Two sloping drain channels in a coater, 0.2 kg each, have to be hung from two bars, which run lengthwise between them, and closed watertight at their ends, by one part at either end of the pair. The channels are 24 mm wide, from 112 to 136 mm on each side of the machine's centre plane, with outer rims 1.5 mm below the bars' tops; they fall in opposite directions, so at each end one floor lies 22 mm and the other 31 mm below the bars' tops. The bars have M3 threads 60 mm either side of the centre plane, 9 mm beyond the channels' ends, and the deck leaves 3.5 mm above them for part and screw heads together; ink and solvents run through, and 300 parts are needed a year.

One part can both carry the channels and close them: a strip across the bars with a tab bent down at each end. It is laser-cut from stainless 304, because it is welded to the channels and wetted by the same solvents, and it is passivated after welding.

Thickness comes from the room under the deck. The strip's 1.5 mm and an M3 button head of 1.65 mm make 3.15 mm of the 3.5 mm; 2 mm sheet would touch.

Both tabs are 24 mm wide and reach 31 mm below the bars, deep enough for the low end of a channel. At each end of the machine one tab meets a low end and the other a high one, so equal tabs let the same part serve at both ends.

The bend's 3 mm outer radius runs out 1.5 mm below the bars' tops, just where the outer rims begin, so the weld lies on a flat face. Between the tabs the strip is set back 4.5 mm, which frees the bends.

CAD program (build123d, mm):

```python
"""Gutter strap."""

import math
from build123d import *

UP = (0, 0, 1)
DOWN = (0, 0, -1)
RIGHT = (1, 0, 0)
BACK = (0, 1, 0)
ABOVE = (Align.CENTER, Align.CENTER, Align.MIN)
CLEAR = {3: 3.4, 4: 4.5, 5: 5.5, 6: 6.6}
GUTTER_L = 428
GUTTER_Y = (112, 136)
GUTTER_H = 20.5
GUTTER_FALL = 1.2  # degrees toward the drain
GUTTER_DROP = GUTTER_L * math.tan(math.radians(GUTTER_FALL))
STRAP_W = 15
STRAP_T = 1.5
STRAP_SCREW_X = 9
BEARER_Y = 60


def facing(at, way):
    """A place whose z points along way; on an upright face its y points up."""
    return Plane(at, RIGHT if way in (UP, DOWN) else Vector(UP).cross(Vector(way)), way).location


def block(x, y, z, mode=Mode.ADD):
    """A box; each size is a width about zero, or a pair of ends."""
    spans = [span if isinstance(span, tuple) else (-span / 2, span / 2) for span in (x, y, z)]
    with Locations(tuple((low + high) / 2 for low, high in spans)):
        Box(*(high - low for low, high in spans), mode=mode)


def drill(places, way, d, depth):
    with Locations(*[facing(at, way) for at in places]):
        Cylinder(d / 2, depth, align=ABOVE, mode=Mode.SUBTRACT)


def folded(plane, t, *corners):
    """Section of sheet bent at a radius of its thickness. Its outer face runs anticlockwise through the corners."""
    corners = [Vector(corner) for corner in corners]
    inward = [Vector(a.Y - b.Y, b.X - a.X).normalized() for a, b in zip(corners, corners[1:])]
    with BuildSketch(plane) as section:
        with BuildLine():
            for depth in (0, t):
                at, radius = corners[0] + inward[0] * depth, 2 * t - depth
                for corner, before, after in zip(corners[1:], inward, inward[1:]):
                    centre = corner + (before + after) * (2 * t / (1 + before.dot(after)))
                    bend = [centre - way * radius for way in (before, (before + after).normalized(), after)]
                    Line(at, bend[0])
                    ThreePointArc(*bend)
                    at = bend[-1]
                Line(at, corners[-1] + inward[-1] * depth)
            for end in (0, -1):
                Line(corners[end], corners[end] + inward[end] * t)
        make_face()
    return section.sketch


inner, outer = GUTTER_Y
with BuildPart() as strap:  # lies across the bearers; its tabs close the gutters' ends
    block((3 * STRAP_T, STRAP_W), 2 * outer, (0, STRAP_T))
    for y in (-outer, inner):
        extrude(folded(Plane.XZ.offset(-y), STRAP_T, (STRAP_W, STRAP_T), (0, STRAP_T), (0, -STRAP_T - GUTTER_H - math.ceil(GUTTER_DROP))), outer - inner, dir=BACK)
    drill([(STRAP_SCREW_X, y) for y in (-BEARER_Y, BEARER_Y)], UP, CLEAR[3], STRAP_T)

result = strap.part
```
